A thin wheel on a small robot has too little depth on its drive shaft. This piece, used in pairs behind each wheel, adds to that depth and turns with the wheel.

All positions in mm, inward from the shaft's outer end:

- Wheel: 0 to 2.5, on the same shaft. The two pieces are glued to it and to each other, face to face.
- Shaft: 5.4 across, two flats 3.7 apart and 8.5 long, with a 0.3 chamfer at the end.
- A fixed cheek with an 18 mm hole lies at 6.5 to 9.
- The gearbox's bearing boss begins at 8.6.
- Torque: 0.08 N m with the motor stalled, shared by the wheel and both pieces.
- Four per robot, 8,000 a year, for dry rooms.

Torque passes from the flats into the edges of the hole, so depth is what counts. Each disc is 2.5 mm of MDF, laser cut. With the wheel, two of them give 7.5 mm, or 7.2 mm after the shaft's chamfer. At stall the peak pressure is 3 x 80 / (2 x 7.2 x 1.97²) = 4.3 MPa; the wheel alone would see at least 12 MPa. The discs relieve the wheel only because they are glued to it: their share, 80 x 5 / 7.2 = 56 N mm, passes through the glue at 2 x 56 / (π x 8³) = 0.07 MPa.

The pair ends 7.5 mm in, which leaves 1.1 mm to the bearing boss. It reaches 1 mm into the cheek's hole, so the diameter is 16 mm, with 1 mm of clearance all round. The hole copies the shaft's section, 0.04 mm tight, to take out play.

The model, in CadQuery:

```python
"""Backing disc. Its inner face is at z = 0, and z points outward along the shaft, against the brief's positions."""

import cadquery as cq

SHEET = 2.5  # fibreboard of all wooden pieces
TIGHT = 0.04  # of the push fit on the shaft, which only takes out the rattle: the flats carry the torque
BACKING_D = 16
SHAFT_D = 5.4
SHAFT_FLATS = 3.7


def double_flat(diameter, flats):
    section = cq.Workplane("XY").rect(flats, diameter + 1).extrude(SHEET)
    return cq.Workplane("XY").circle(diameter / 2).extrude(SHEET).intersect(section)


disc = (
    cq.Workplane("XY")
    .circle(BACKING_D / 2)
    .extrude(SHEET)
    .cut(double_flat(SHAFT_D - TIGHT, SHAFT_FLATS - TIGHT))  # TT motor shaft
)

result = disc
```
